- The task is a vane that rides on a linear axis's carriage and interrupts slot sensors for home and limits.
- Datums: the carriage's side face, measured outward, and the machine plate for heights.
- Carriage: two M2 threads in that face, 9 mm apart along the travel, 16.4 up; screw heads 4 mm across. Tools lie across its top at 20, so nothing may stand higher.
- Rail: its wall begins 0.6 out and reaches 14 up. The vane passes over it.
- Sensors: the slots open toward the carriage and span 18.5 to 23.5 up. Fork tips are 6.7 out, the beam 9, the slot's bottom 15.7.
- After a limit trips, up to 9 mm of travel remains. The beam must stay blocked until the stop.
- Speed is up to 500 mm/s, with no load but its own weight.
- Indoors, dry, some dust. 3,000 a year.

The vane has to leave the carriage's side above the rail's wall, enter a slot that starts at 18.5 mm, and stay below the tool face at 20 mm. An angle does this with one bend: an upright leg on the carriage and a flat shelf at the top.

It carries nothing, so 0.5 mm sheet is enough. Stainless 304 needs no coating. One piece per axis is laser cut and bent.

- **Shelf height:** 19.3 to 19.8 mm, which is 0.8 above the sensor's lower arm and 0.2 below the tool face.
- **Reach, 11 mm:** 2 mm past the beam and 4.7 short of the slot's bottom.
- **Length, 14 mm:** more than the 9 mm of travel left after a limit trips, so the beam stays blocked. It also leaves 0.5 mm outside each screw head.
- **Leg:** its lower edge is at 14.3 mm, 0.3 above the rail's wall. The two 2.4 mm holes are low enough for the screw heads to clear the bend.

The part in CadQuery (millimetres):

```python
"""Flag."""

import cadquery as cq

SHEET_T = 0.5
FLAG_L, FLAG_BOTTOM, FLAG_TOP, FLAG_REACH, FLAG_HOLES, FLAG_HOLE_Z = 14, 14.3, 19.8, 11, 9, 16.4
CLEAR = {2: 2.4, 2.5: 2.9, 3: 3.4}

flag = (
    cq.Workplane("YZ")
    .polyline([(0, FLAG_BOTTOM), (0, FLAG_TOP), (-FLAG_REACH, FLAG_TOP), (-FLAG_REACH, FLAG_TOP - SHEET_T),
               (-SHEET_T, FLAG_TOP - SHEET_T), (-SHEET_T, FLAG_BOTTOM)])
    .close()
    .extrude(FLAG_L / 2, both=True)
    .edges(cq.selectors.NearestToPointSelector((0, -SHEET_T, FLAG_TOP - SHEET_T)))
    .fillet(SHEET_T)
    .edges(cq.selectors.NearestToPointSelector((0, 0, FLAG_TOP)))
    .fillet(2 * SHEET_T)
)
holes = (
    cq.Workplane("XZ", origin=(0, 0, FLAG_HOLE_Z))
    .rarray(FLAG_HOLES, 1, 2, 1)
    .circle(CLEAR[2] / 2)
    .extrude(2 * SHEET_T, both=True)
)

result = flag.cut(holes)
```
